The base of an upholstered gym seat holds the foam and takes the staples of a 0.8 mm vinyl cover that wraps round its edge. The covered pad is 432 mm long and narrows from 482 mm at the rear to 308 mm at the front, where the user's thighs pass. Two steel straps, 5 mm thick, carry it from below; their M8 bolts stand 162 mm apart across the seat and 250 mm apart along it, centred on the pad. Users weigh up to 150 kg, and 300 seats are built a year.

Staples and pronged nuts both want wood, so the board is 18 mm plywood, cut on a router. Its outline is the pad's less the vinyl: about 430 mm long, 480 mm wide at the rear and 307 mm at the front.

If all 1.5 kN lands midway between the straps, the moment is 1.5 kN x 250 mm / 4 = 94 N m. Over a width of 390 mm that is about 4.5 MPa, low for plywood.

Four 10 mm holes take M8 T-nuts, pressed in from the foam side so that the bolts pull them tighter. An 11 mm nut barrel fits inside the 18 mm thickness.

The lower edge is rounded to 6 mm and the upright corners to about 13 mm, so the vinyl turns under without a sharp fold to wear through.

The part in CadQuery (millimetres):

```python
"""Seat board."""

import math
import cadquery as cq

STRAP_BOLTS = 162
REAR, FRONT, LENGTH = 482, 308, 432
BOLTS = (STRAP_BOLTS, 250)
PAD_EDGE = 14
BOARD_T = 18
BOARD_EDGE = 6
VINYL = 0.8
T_NUT_D = 10

# The pad's tapered outline, inset under its vinyl
slope = (FRONT - REAR) / 2 / LENGTH
y = LENGTH / 2 - VINYL
middle = (REAR + FRONT) / 4 - VINYL * math.hypot(1, slope)
rear_x = middle - slope * y
front_x = middle + slope * y

# The board's back lies on z = 0
result = (
    cq.Workplane("XY")
    .polyline([(-rear_x, -y), (rear_x, -y), (front_x, y), (-front_x, y)])
    .close()
    .extrude(BOARD_T)
    .edges("|Z")
    .fillet(PAD_EDGE - VINYL)
    .faces("<Z")
    .edges()
    .fillet(BOARD_EDGE)
    .faces(">Z")
    .workplane(origin=(0, 0, 0))
    .rarray(*BOLTS, 2, 2)
    .hole(T_NUT_D)
)
```
